- Guides a truck's battery as it is drawn out sideways through a door. One part lies along each of the battery's four long edges.
- Battery: steel case, 640 long, 378 high, 180 deep, 65 kg.
- It slides between two steel shelves, 395 apart and 890 long. The body's side panels close their ends.
- A steel wall stands behind. In service four M8 screws pass from it into the battery's back, on a pitch of 560 by 348, centred on the battery.
- One person pulls the battery out by hand, with no grease.
- Indoors, 5 to 40 °C.
- 800 a year, all alike if possible.

Acetal slides dry on painted steel. At a friction of about 0.2 the 65 kg battery pulls out with some 130 N.

The section is an L, milled from sawn bar 40 × 35 mm. Its 8 mm floor lies between battery and shelf: two floors take 16 of the 395 mm and leave 1 mm of play over the battery's 378. Its 10 mm wall guides the battery front and back.

The runner is 880 mm long, 5 mm short of each side panel, so the battery stays guided up to the door. Three M5 countersunk screws hold it, with their heads flush with the sliding face. The acetal stretches about 0.1 mm per metre and degree more than the steel shelf, so from 20 to 40 °C each outer hole, 380 mm from the middle one, moves some 0.8 mm. Round countersinks would leave it no room, which would strain the screws and could bow the runner into the battery's 1 mm of play. So the two outer holes and their countersinks are slots, 2 mm longer along the runner, which gives 1 mm each way; their screws are drawn up only snug and set in thread locker. The middle hole is round and keeps the runner in place.

Two 11 mm holes in the wall, 560 apart, let the M8 battery screws through with room for misalignment. The piece is symmetrical end to end, so one shape turns round or over to serve all four edges.

The model, in build123d:

```python
"""Battery runner. The battery slides in four of these, clear of the door's edges. The back of its wall is y = 0, and the wall's top z = 0."""

from build123d import *

LEFT, RIGHT = SIDES = (-1, 1)
CLEAR = {3: 3.4, 4: 4.5, 5: 5.5, 6: 6.6, 8: 9, 10: 11, 12: 13.5, 16: 17.5}
SUNK_HEAD = 2.24  # ISO 10642, times the thread
RUNNER = (880, 40, 35)
RUNNER_WALL = 10
RUNNER_FLOOR = 8
RUNNER_SCREWS = (-380, 0, 380)
RUNNER_SLOT = 2  # added to the length of the outer holes, as acetal grows more than the steel shelf
BATTERY = (640, 378, 180)
BATTERY_SCREWS = (560, 348)
Z = (0, 0, 1)
NY = (0, -1, 0)
NZ = (0, 0, -1)
STANDING, CORNER = (Align.CENTER, Align.CENTER, Align.MIN), (Align.MIN, Align.MIN)
CUT = Mode.SUBTRACT


def at(point, way=Z, x_dir=None):
    return Plane(point, x_dir=x_dir, z_dir=way).location


def span(xs, ys, mode=Mode.ADD):
    """A rectangle between two x and two y in the open sketch."""
    with Locations((min(xs), min(ys))):
        Rectangle(abs(xs[1] - xs[0]), abs(ys[1] - ys[0]), align=CORNER, mode=mode)


def rod(d, length, point=(0, 0, 0), way=Z, mode=Mode.ADD):
    """A cylinder from a point along a way, in the open part."""
    with Locations(at(point, way)):
        Cylinder(d / 2, length, align=STANDING, mode=mode)


def countersunk(d, depth, point, way):
    rod(CLEAR[d], depth, point, way, CUT)
    with Locations(at(point, way)):
        Cone(SUNK_HEAD * d / 2, CLEAR[d] / 2, (SUNK_HEAD * d - CLEAR[d]) / 2, align=STANDING, mode=CUT)


RUNNER_HOLES = [(x, -(RUNNER_WALL + RUNNER[1]) / 2) for x in RUNNER_SCREWS]

length, wide, high = RUNNER
with BuildPart() as runner:
    with BuildSketch(Plane.YZ):
        span((-wide, 0), (-high, 0))
        span((-wide, -RUNNER_WALL), (RUNNER_FLOOR - high, 0), CUT)
    extrude(amount=length / 2, both=True)
    with BuildSketch(Plane.XY.offset(RUNNER_FLOOR - high)):
        with Locations(RUNNER_HOLES[0], RUNNER_HOLES[2]):
            SlotCenterToCenter(RUNNER_SLOT, CLEAR[5])
    extrude(amount=-RUNNER_FLOOR, mode=CUT)
    sliding_face = runner.faces().filter_by(Axis.Z).sort_by(Axis.Z)[1]
    chamfer([edge for slot in sliding_face.inner_wires() for edge in slot.edges()], (SUNK_HEAD * 5 - CLEAR[5]) / 2)  # the slots' countersinks
    countersunk(5, RUNNER_FLOOR, (*RUNNER_HOLES[1], RUNNER_FLOOR - high), NZ)
    for s in SIDES:
        rod(CLEAR[10], RUNNER_WALL, (s * BATTERY_SCREWS[0] / 2, 0, RUNNER_FLOOR - high + (BATTERY[1] - BATTERY_SCREWS[1]) / 2), NY, CUT)

result = runner.part
```
